I need the front cross member of a benchtop robot's base. It ties the two side profiles and the central bed of the table axis together.

Measure from the machine's middle and the base's underside. The side profiles have M5 threads in their ends at ±219, 28 and 78 up. The bed has M5 threads at ±50, 81 up, and at ±52.5, 51 up. A hollow control panel closes over the front of your part; inside it there is 95 mm of height, from 2.5 to 97.5 up. The panel's two end caps bear on your part's ends at ±233.5, each with two M3 screws, 18 and 75 up and 4 mm in front of the profiles' ends.

Wires from the panel run through into the base across most of the width. The bed puts 150 N down on it, and 250 N fore and aft when the table hits its buffer. Indoors, dry, 400 a year.

The job is a flat tie with openings, so it is 8 mm 6061 flat bar, sawn to 467 mm and milled 90 mm high. One set-up does all but the threads in its ends.

Three windows with 8 mm corners let the wires through. Between them stand two 30 mm webs, at 38 to 68 from the middle, which take the bed's four screws; the solid ends take the side profiles' four. All eight holes are 5.5 mm clearance.

The buffer load bends the plate across its thin direction. At the inner edge of the right window only 15 mm above and 7 mm below remain. Each side carries 125 N at 151 mm from its screws: 18,900 N mm on 22 × 8²/6 = 235 mm³, or 80 MPa. 6061-T6 yields at about 275. The left window's top is 6 mm lower than the others'.

The caps' M3 threads sit in the middle of the 8 mm edge, 8 mm deep.

The part in build123d (millimetres):

```python
"""Front plate."""

from build123d import *

X = Vector(1, 0, 0)
Y = Vector(0, 1, 0)
BOTH = (1, -1)
PITCH = {3: 0.5, 4: 0.7, 5: 0.8, 6: 1, 8: 1.25, 12: 1.75}
CLEAR = {3: 3.4, 4: 4.5, 5: 5.5, 6: 6.6}
COUNTERBORE = {3: 6, 4: 8, 5: 9.5, 6: 11}
HALF_W = 237.5
FOOT_H = 20
SIDE_PORTS = [(18.5, 28), (18.5, 78)]  # in from the outer face, up from the sole
PLATE_T = 8  # this plate's thickness
NOSE_CAP_T = 4
NOSE_HALF = HALF_W - NOSE_CAP_T
NOSE_ROOTS = [(-PLATE_T / 2, 75), (-PLATE_T / 2, 18)]
BED_Z = 106
BED_OUT = 55.5
BED_PORTS = [(s * v, n) for s in BOTH for v, n in ((50, -5), (52.5, -35))]


def mid(span):
    return (span[0] + span[1]) / 2


def patch(x, y, r=0, mode=Mode.ADD):
    """A rectangle in a sketch, with corners of radius r."""
    with Locations((mid(x), mid(y))):
        size = abs(x[1] - x[0]), abs(y[1] - y[0])
        RectangleRounded(*size, r, mode=mode) if r else Rectangle(*size, mode=mode)


def outline(points, mode=Mode.ADD):
    """A polygon in a sketch, whichever way round its points go."""
    area = sum(p[0] * q[1] - q[0] * p[1] for p, q in zip(points, [*points[1:], points[0]]))
    Polygon(*(points if area > 0 else points[::-1]), align=None, mode=mode)


def turned(points, mode=Mode.ADD):
    """Revolves the profile of (diameter, z) points about Z."""
    with BuildSketch(Plane.XZ) as profile:
        outline([(d / 2, z) for d, z in points])
    revolve(profile.sketch, Axis.Z, mode=mode)


def holes(places, way, d, depth, blind=False, bore=None, sink=None, thread=None, reamed=False, flat=False):
    """Drilled holes that enter at places along way. A blind one ends in the drill's point, unless it is flat. bore: (diameter, depth) of a counterbore; sink: a countersink's diameter; thread: (size, pitch, depth)."""
    steps = [step for step in (bore, thread and thread[::2]) if step]
    if not thread or thread[2] < depth:
        steps.append((d, depth))
    wall, z = [], 0
    for size, to in steps:
        wall += [(size, z), (size, to)]
        z = to
    if sink:
        wall[:1] = [(sink, 0), (wall[0][0], (sink - wall[0][0]) / 2)]
    with BuildPart() as drill:
        turned([(0, 0), *wall, (0, depth + 0.3 * d * (blind and not flat))])
    with Locations(*(Plane(p, z_dir=way) for p in places)):
        add(drill.part, mode=Mode.SUBTRACT)


def clearance(places, way, m, depth, sunk=0, flush=False):
    holes(places, way, CLEAR[m], depth, bore=(COUNTERBORE[m], sunk) if sunk else None, sink=2.24 * m if flush else None)


def tapped(places, way, m, depth, blind=False, pitch=None):
    pitch = pitch or PITCH[m]
    holes(places, way, round(m - pitch + 0.01, 1), depth + 3 * pitch * blind, blind, thread=(m, pitch, depth))


def cross_bolts(y):
    """Where a cross plate is screwed to the side profiles and the Y bed."""
    return [(s * (HALF_W - x), y, z) for s in BOTH for x, z in SIDE_PORTS] + [(v, y, BED_Z - FOOT_H + n) for v, n in BED_PORTS]


with BuildPart() as part:
    with BuildSketch(Plane.XZ):
        patch((-NOSE_HALF, NOSE_HALF), (5, 95))
        for x in ((-205, -68), (-38, 38), (68, 205)):
            patch(x, (12, 74 if x[0] < -BED_OUT else 80), 8, Mode.SUBTRACT)
    extrude(amount=PLATE_T)
    clearance(cross_bolts(-PLATE_T), Y, 5, PLATE_T)
    for s in BOTH:
        tapped([(s * NOSE_HALF, y, z) for y, z in NOSE_ROOTS], -s * X, 3, 8, True)

result = part.part
```
